A small camera gimbal has a shell-like base that is open underneath and holds a circuit board. This part closes it. Heights are from the base's rim, upward; x is across and y to the rear.

- Rim: outer radius 16.2 about (0, −2.8), straight sides back to y = 22.6, rear corners R5.5, wall 1.0.
- Board: its underside lies at 3.0 and must be clamped against four bosses above it, at (±9.2, −10.5) and (±7.8, 13.2). The board has Ø1.7 holes there and the bosses Ø1.0 pilots for M1.2 screws with Ø2.0 heads. Parts and tracks come close, so touch the board only within Ø2.8.
- Leads up to Ø1.4 lie loose under the board.
- A lead leaves through a notch in the rear wall, 2.0 wide and 2.0 high, at x = 4.2, in a soft Ø2.2 sleeve that must be squeezed.
- The vehicle's plate is 4.8 below the rim, and the base bounces.
- 20,000 a year.

The cover has to close the shell, locate itself and clamp the board in one go. I mould it in PA6-GF30 in a two-plate tool, as everything on it draws one way. The plate is 1.0 thick, which leaves 3.8 mm for the bounce, and stands 0.1 inside the base's outline. Its lower edge has a 0.7 chamfer.

A lip 1.0 high and 0.9 thick fits inside the wall with 0.1 play. It is cut away over 4 mm at the lead's notch, so that the plate itself closes the notch and squeezes the sleeve from 2.2 to 2.0.

Four posts, 3.0 high, reach the board. They taper from Ø3.5 to Ø2.6, which keeps them off the tracks and helps them out of the tool. The screws pass through them in Ø1.3 holes, so the clamping force runs straight through post, board and boss. Countersinks of Ø2.8 sink the Ø2.0 heads below the surface.

The model, in OpenSCAD:

```openscad
/* Bottom cover. z = 0 lies on the vehicle's plate, so the base's rim is at z = 4.8 (BASE_Z). */

$fn = 96;
eps = 0.01;

WALL = 1.0;
SMALL_CLEAR_D = 1.3;
SUNK_CSK_D = 2.8;
BASE_R = 16.2;
NOSE_Y = -2.8;
BASE_REAR = 22.6;
BASE_CORNER = 5.5;
BASE_Z = 4.8;
BOARD_Z = 7.8;
BASE_SCREWS = [for (p = [[9.2, -10.5], [7.8, 13.2]], sx = [-1, 1]) [sx * p[0], p[1]]];
BASE_BOSS_D = 3.2;
POST_TOP_D = 2.6;  // the bottom cover's posts bear on the board clear of its parts and tracks
BOTTOM_CHAMFER = 0.7;
LIP_T = 0.9;
LIP_H = 1.0;
OUTLET_X = 4.2;
OUTLET_W = 2.0;

// Disc with 45 degree chamfers on its bottom and top edges
module disc(r, h, bottom, top) {
    hull() {
        cylinder(h = h, r1 = r - bottom, r2 = r - top);
        translate([0, 0, bottom])
            cylinder(h = h - bottom - top, r = r);
    }
}

// Round nose and two rounded rear corners
module base_plate(h, inset, bottom = 0, top = 0) {
    hull() {
        translate([0, NOSE_Y, 0])
            disc(BASE_R - inset, h, bottom, top);
        for (sx = [-1, 1])
            translate([sx * (BASE_R - BASE_CORNER), BASE_REAR - BASE_CORNER, 0])
                disc(BASE_CORNER - inset, h, bottom, top);
    }
}

module lip() {
    difference() {
        translate([0, 0, BASE_Z - eps])
            base_plate(LIP_H + eps, WALL + 0.1, top = 0.3);
        translate([0, 0, BASE_Z - 2 * eps])
            base_plate(LIP_H + 3 * eps, WALL + 0.1 + LIP_T);
        translate([OUTLET_X - OUTLET_W, BASE_REAR - 2.5 * WALL, BASE_Z - 2 * eps])
            cube([2 * OUTLET_W, 3 * WALL, LIP_H + 3 * eps]);
    }
}

module post() {
    translate([0, 0, BASE_Z - eps])
        cylinder(h = BOARD_Z - BASE_Z + eps, r1 = BASE_BOSS_D / 2 + 0.15, r2 = POST_TOP_D / 2);
}

module screw_hole() {
    translate([0, 0, BASE_Z - WALL - eps]) {
        cylinder(h = BOARD_Z - BASE_Z + WALL + 2 * eps, d = SMALL_CLEAR_D);
        cylinder(h = (SUNK_CSK_D - SMALL_CLEAR_D) / 2 + eps,
                 r1 = SUNK_CSK_D / 2 + eps, r2 = SMALL_CLEAR_D / 2);
    }
}

difference() {
    union() {
        translate([0, 0, BASE_Z - WALL])
            base_plate(WALL, 0.1, bottom = BOTTOM_CHAMFER);
        // Lip that locates it in the shell, and posts that clamp the board
        lip();
        for (p = BASE_SCREWS)
            translate(p) post();
    }
    for (p = BASE_SCREWS)
        translate(p) screw_hole();
}
```
